- This foot joins the end of a gantry's bridge beam to a steel saddle on the portal. It must allow the beam to be levelled on site.
- Datum: centre of the foot, x along the beam.
- Above: a steel box beam, 101.6 mm wide, welded on.
- Below: the saddle, 250 mm long in x and ending 85 mm outboard. It has M10 threads at x = −100, 0 and 100, y = ±68 mm.
- Under some beams an 8 mm dowel stands 12 mm out of the saddle at (−45, 68).
- Loads: 1.0 kN down and 1.0 kN along the beam.
- Dry indoor use; 48 a year.

The foot needs access to its bolts beside the beam, and a thread for levelling. I cut a 250 × 170 mm plate from 12.7 mm S235 by laser. It covers the saddle's length and stands out 34 mm on each side of the beam.

Six 11 mm holes match the saddle's threads. Their centres are 17 mm from the beam's face, so a 20 mm washer still leaves 7 mm for the weld. Even at 10 kN of preload each and a friction of 0.15, six screws hold 9 kN against the 1.0 kN along the beam.

Four M10 jack threads at (±70, ±68) push the foot off the saddle for levelling. The plate's thickness gives them more than one diameter of thread.

One hole of 8.02 mm slips over the dowel. Every foot has it, so there is one part to stock. Holes and threads are finished after welding, when the plate has stopped moving.

CAD program (OpenSCAD, mm):

```openscad
// Beam foot.

$fn = 96;

clear_10 = 11;
saddle_x = 250;
saddle_r = 12;
beam_foot_y = 170;
beam_foot_t = 12.7;
beam_bolt_y = 68;
beam_bolts = [for (s = [-1, 1], x = [-100, 0, 100]) [x, s * beam_bolt_y]];
beam_jacks = [for (s = [-1, 1], x = [-70, 70]) [x, s * beam_bolt_y]];
beam_jack_d = 10;
beam_dowel_d = 8;
beam_dowel_at = [-45, beam_bolt_y];
dowel_slip = 0.02;
eps = 0.01;

module rounded_rectangle(x, y, r) {
    offset(r)
        square([x - 2 * r, y - 2 * r], center = true);
}

module hole(d) {
    translate([0, 0, -eps])
        cylinder(d = d, h = beam_foot_t + 2 * eps);
}

module beam_foot() {
    difference() {
        linear_extrude(beam_foot_t)
            rounded_rectangle(saddle_x, beam_foot_y, saddle_r);
        for (p = beam_bolts)
            translate(p) hole(clear_10);
        for (p = beam_jacks)
            translate(p) hole(beam_jack_d);
        translate(beam_dowel_at) hole(beam_dowel_d + dowel_slip);
    }
}

beam_foot();
```
